For service, a fitter must reach the rear fixings of the reservoir and sensor box in an incubator's base, so the lowest part of the cabinet's back needs a removable panel, 1,000 a year. The cabinet is 648 mm wide, and its wall returns and the cover between them share one outer plane; with heights from the cabinet's lower edge, the cover ends at 169 mm and leaves everything below it open. Screw holes wait in the returns 292 mm either side of the centre line at 34 and 224 mm, and in the cover 234.5 mm either side at 181 mm; the panel must hold the cover in place, take an earth lead 225 mm to the left, seen from the front, at 84 mm, and stay within the castor platform, which reaches 27.5 mm behind the plane.

One flat sheet can shut the opening and trap the cover's lower end. I make it from 1.5 mm DC01 steel, laser-cut, folded once and powder coated. It is too large to tumble, so the flat is brushed first to break its edges.

The panel is 640 mm wide, 4 mm short of the cabinet's side at each end. It rises 234 mm from the cabinet's lower edge and so overlaps the cover by 65 mm, which takes in the cover's two screws.

The upper edge is folded to stiffen it between the screws. It has to fold outward, because the cover lies flat against the panel's inner face. The lip stands out 12 mm, well inside the platform's edge, and its ends have a 5 mm radius, since people can brush against them.

Six 4.8 mm holes pass 4.2 mm tapping screws. The earth stud is welded to the inner face before coating. Its thread and flange are masked from the powder, so that the earth lead meets bare metal.

The part in OpenSCAD (millimetres):

```openscad
// Lower panel, placed as in the incubator: x = 0 is the centre line, with x to the right
// seen from the front; y runs rearward from the cabinet's front, and z up from the ground.
// The cabinet's lower edge is z = BOTTOM, and the outer plane of returns and cover is y = REAR.

$fn = 96;

T = 1.5;
CLEAR = 4.8;
HALF = 324;
BOTTOM = 116;
REAR = 625.5;
BACK = REAR + T;
LOWER_PANEL_Z = 350;
LIP = 12;
COVER_SCREW_X = 234.5;

SIDE = HALF - 4;
CORNER_R = 5;
eps = 0.01;

// [x, z] of the screws, on both sides of the centre
LOWER_SCREWS = [[292, 340], [292, 150], [COVER_SCREW_X, 297]];

function arc(centre, r, start, end, steps = 24) =
    [for (i = [0:steps])
        let (a = start + (end - start) * i / steps)
        centre + r * [cos(a), sin(a)]];

// Sheet with a square bend, drawn in y and z
module section() {
    bend = [REAR + 2 * T, LOWER_PANEL_Z - 2 * T];
    polygon(concat(
        [[BACK + LIP, LOWER_PANEL_Z]],
        arc(bend, 2 * T, 90, 180),
        [[REAR, BOTTOM], [BACK, BOTTOM]],
        arc(bend, T, 180, 90),
        [[BACK + LIP, LOWER_PANEL_Z - T]]
    ));
}

// Rounds the free corner of the lip
module lip_corner() {
    translate([SIDE - CORNER_R, BACK + LIP - CORNER_R, LOWER_PANEL_Z - T - eps])
        linear_extrude(T + 2 * eps)
            difference() {
                square(CORNER_R + eps);
                circle(CORNER_R);
            }
}

module holes(places, d, reach = 6) {
    for (p = places, side = [-1, 1])
        translate([side * p[0], BACK, p[1]])
            rotate([90, 0, 0])
                cylinder(d = d, h = 2 * reach, center = true);
}

difference() {
    translate([-SIDE, 0, 0])
        rotate([90, 0, 90])
            linear_extrude(2 * SIDE)
                section();
    lip_corner();
    mirror([1, 0, 0]) lip_corner();
    holes(LOWER_SCREWS, CLEAR);
}
```
